- Lets a padlock hold an enclosure door shut. The door's clamps do the sealing, so this part only bars opening.
- Datum: the corner where the door's flat skirt meets the top of its out-turned ledge. The ledge is 7.5 mm wide, its inside corner has a 2 mm radius, and the skirt is flat to 15 mm above it.
- A fixed staple, 26 mm wide and 2.5 mm thick, is centred 17 mm out from the skirt and ends 22 mm above the ledge. Its 13 mm shackle hole is centred 12 mm above the ledge.
- A 9.5 mm shackle must pass between staple and door.
- The door turns about an axis 366 mm behind the skirt and 1.8 mm below the ledge's top.
- Painted with the door; 3,000 a year.

The staple has to pass through something fixed to the door, and a shackle above that then bars it. An angle of 2 mm DC01 does this with one bend: a 16 mm upstand on the skirt and a plate that rests on the ledge and reaches 23.5 mm out. It is laser cut, folded and tumbled.

The slot is 32 x 6.2 mm. As the door lifts the plate off the staple, its arc draws the slot about 0.7 mm toward the hinge. I therefore centre the slot at 17.4 mm, 0.4 mm beyond the staple, so that about 1.4 mm remains at the tighter side both shut and at the staple's tip. That also leaves room for paint.

With the upstand on the skirt, 13.75 mm remains behind the staple for the 9.5 mm shackle. The plate's top is 3.5 mm below the shackle hole. Outer corners have a 6 mm radius, and two blind dimples mark the spot welds.

The part in build123d (millimetres):

```python
"""Hasp."""

from build123d import *

T = 2
BEND_R = 2
DIMPLE_D, DIMPLE_H = 2.7, 0.3  # blind dimples that mark the spot welds; each has a 7 mm nugget under it
HASP_L, HASP_H, HASP_OUT, HASP_R = 56, 16, 23.5, 6
HASP_SLOT, STAPLE_OUT = (32, 6.2), 17
SLOT_OUT = STAPLE_OUT + 0.4  # room for the door's arc
HASP_DIMPLES = [(-20, 8), (20, 8)]
HASP_LINE = [(-HASP_OUT, T / 2), (-T / 2, T / 2), (-T / 2, HASP_H)]


def bent(line, t=T, r=BEND_R):
    """Section of a sheet that is bent at the corners of its middle line."""
    with BuildSketch() as sheet:
        with BuildLine():
            FilletPolyline(*line, radius=r + t / 2)
        trace(line_width=t)
    return sheet.sketch


with BuildPart() as hasp:
    with BuildSketch(Plane.YZ):
        add(bent(HASP_LINE))
    extrude(amount=HASP_L / 2, both=True)
    fillet(hasp.edges().filter_by(Axis.Y).group_by(Axis.Z)[-1] + hasp.edges().filter_by(Axis.Z).group_by(Axis.Y)[0], HASP_R)
    with BuildSketch(), Locations((0, -SLOT_OUT)):
        SlotOverall(*HASP_SLOT)
    extrude(amount=T, mode=Mode.SUBTRACT)
    with Locations(Plane.XZ.offset(T)), Locations(*HASP_DIMPLES):
        Hole(DIMPLE_D / 2, DIMPLE_H)

result = hasp.part
```
